- Carries a valve coil of 3,000 turns of 0.212 mm copper wire, and its two solder pins.
- Datum: its lower face, on the coil axis.
- A 12 mm steel core passes through.
- A steel yoke lies under it and over it. With a washer on top, 44 mm of height remains. The yoke's back wall stands at x = -14 mm, with a 2 mm inside radius in the corners.
- The yoke's lower leg is 2.5 mm thick and ends at x = 11.5 mm, with a straight edge. The pins must stand beyond that edge, insulated from it, and the bobbin must not turn on the core.
- Pins: 1 mm thick, 7 mm long, 5 mm apart.
- Room to each side: 13 mm.
- 24 V; the copper averages about 105 °C at full current, and wires are soldered to the pins.
- 2,000 a year.

Hot copper and soldering call for a plastic that stays stiff, so I mould it in PPS-GF40.

The barrel is 14.4 mm across and the flanges 23.6 mm. Wound to 23 mm, the space between them is 175 mm², and the copper fills 61% of it. The bore is 12.2 mm in the middle and opens to 12.6 mm at both ends as draft; the flanges' inner faces are drafted too. Walls run from 0.8 to 1.7 mm.

An ear on the lower flange holds the pins at x = 13 mm. Under each pin a shroud, 2.6 mm across, reaches 1.2 mm down past the yoke's edge. It puts 0.8 mm of plastic between pin and steel, and as it stands 0.2 mm from the edge, it also stops the bobbin from turning.

A groove 1 mm wide and 0.7 mm deep in the lower flange takes the start wire out beneath the layers.

The model, in CadQuery:

```python
"""Bobbin."""

import cadquery as cq

COIL_L, COIL_D, FLANGE_D, FLANGE_T, BARREL_D, BARREL_R, COIL_BORE, DRAFT = 44, 23, 23.6, 1.7, 14.4, 0.5, 12.2, 0.2
EAR = (8, 9)
EAR_X = 10.5
START_SLOT = (1, 0.7)
TERMINAL_D = 1
TERMINAL_X = 13
TERMINAL_PITCH = 5
TERMINALS = [(TERMINAL_X, side * TERMINAL_PITCH / 2) for side in (1, -1)]
SHROUD_D, SHROUD_L = 2.6, 1.2


def turned(*profile):
    """A solid of revolution about z, from (diameter, z) corners."""
    return (
        cq.Workplane("XZ")
        .polyline([(d / 2, z) for d, z in profile])
        .close()
        .revolve(360, (0, 0, 0), (0, 1, 0))
    )


bobbin = (
    turned((COIL_BORE + 2 * DRAFT, 0), (FLANGE_D, 0), (FLANGE_D, FLANGE_T - DRAFT / 2), (BARREL_D, FLANGE_T),
           (BARREL_D, COIL_L / 2), (COIL_BORE, COIL_L / 2))
    .mirror("XY", (0, 0, COIL_L / 2), union=True)
    .edges(cq.selectors.RadiusNthSelector(-2))
    .fillet(BARREL_R)
)

# the ear carries the terminals
ear = cq.Workplane("XY").center(EAR_X, 0).rect(*EAR).extrude(FLANGE_T - DRAFT).edges("|Z").fillet(1)

# shrouds insulate the terminals' ends, and key the bobbin to the yoke's edge
shrouds = cq.Workplane("XY").pushPoints(TERMINALS).circle(SHROUD_D / 2).extrude(-SHROUD_L)

# the start wire runs in a groove under the layers
groove = (
    cq.Workplane("XY", origin=(BARREL_D / 2 + DRAFT, 0, FLANGE_T - START_SLOT[1]))
    .box(COIL_D, START_SLOT[0], FLANGE_T, centered=(False, True, False))
)

result = (
    bobbin.union(ear)
    .union(shrouds)
    .copyWorkplane(cq.Workplane("XY", origin=(0, 0, FLANGE_T)))
    .pushPoints(TERMINALS)
    .hole(TERMINAL_D)
    .cut(groove)
)
```
